This tray carries an open cup of water and is tilted by a gear beneath it. Datum: its middle; x along, y across, in mm.

- Cup: foot 52.4 diameter, 240 g full, at the middle. It must stand flat and not slide when the tray leans.
- Two hangers bear on the underside and against the long edges at y ±40. M3 screws come up through them at (±5, ±33.5).
- A gear segment hangs below, with M3 threaded inserts at (±5.5, 20.7). Its screws go in from above, under the cup.
- A sensor holder lies on top between x 48.5 and 64.5, held by an M4 screw at (56.5, −11).
- Room: x ±70, thickness up to 6.
- Water may be spilled on it.
- One a year.

The cup needs a recess, and the gear's screw heads must vanish beneath it. A seat 53 mm wide and 2 mm deep holds the foot with 0.3 mm to spare all round. The two gear screws are countersunk in its floor, so the cup stands flat over them.

That settles the thickness. A 5 mm plate leaves a 3 mm floor under the seat, enough for the countersinks, and gives the hanger screws 5 mm of tapped M3 thread, so no nuts are needed on top.

The outline is 138 × 80 mm, with its corners cut at 45 degrees by 8 mm. The width fits between the hangers, and the length reaches past the sensor holder. I use 6061-T6 aluminium, which does not mind water and machines cleanly. The laser cuts the outline; the mill makes seat and holes in one set-up, so the cup is true to the hangers.

The model, in build123d:

```python
"""Tray."""

from build123d import *

M3_CLEAR = 3.4
M4_CLEAR = 4.5
COUNTERSINK = 6.9  # for ISO 10642 M3
LEAD_IN = 0.4
TRAY_HALF = (69, 40)
TRAY_CORNER = 8
TRAY_T = 5
CUP_SEAT = (53, 2)
LUG_SCREWS = (5, 33.5)
SECTOR_Y = (16.7, 24.7)
SECTOR_SCREW_X = 5.5
SENSOR_X = 56.5
HOLDER_SCREW_Y = -11
LUG_HOLES = [(x * LUG_SCREWS[0], y * LUG_SCREWS[1]) for y in (-1, 1) for x in (-1, 1)]
SECTOR_HOLES = [(x * SECTOR_SCREW_X, sum(SECTOR_Y) / 2) for x in (-1, 1)]


def rod(d, z0, z1, mode=Mode.ADD):
    with Locations((0, 0, (z0 + z1) / 2)):
        Cylinder(d / 2, z1 - z0, mode=mode)


def bore(d, z0, z1, lead=(0, 0)):
    """A hole along z, with a lead-in chamfer at its lower and upper mouth."""
    rod(d, z0, z1, Mode.SUBTRACT)
    if lead[0]:
        with Locations((0, 0, z0 + lead[0] / 2)):
            Cone(d / 2 + lead[0], d / 2, lead[0], mode=Mode.SUBTRACT)
    if lead[1]:
        with Locations((0, 0, z1 - lead[1] / 2)):
            Cone(d / 2, d / 2 + lead[1], lead[1], mode=Mode.SUBTRACT)


def tray_outline():
    (x, y), c = TRAY_HALF, TRAY_CORNER
    upper = [(x, y - c), (x - c, y), (c - x, y), (-x, y - c)]
    return upper + [(-a, -b) for a, b in upper]


floor = TRAY_T - CUP_SEAT[1]
with BuildPart() as tray:
    with BuildSketch():
        Polygon(*tray_outline(), align=None)
    extrude(amount=TRAY_T)
    bore(CUP_SEAT[0], floor, TRAY_T, (0, LEAD_IN))
    with Locations(*LUG_HOLES):
        bore(3, 0, TRAY_T)  # tapped M3
    with Locations(*SECTOR_HOLES):
        bore(M3_CLEAR, 0, floor, (0, (COUNTERSINK - M3_CLEAR) / 2))
    with Locations((SENSOR_X, HOLDER_SCREW_Y)):
        bore(M4_CLEAR, 0, TRAY_T)

result = tray.part
```
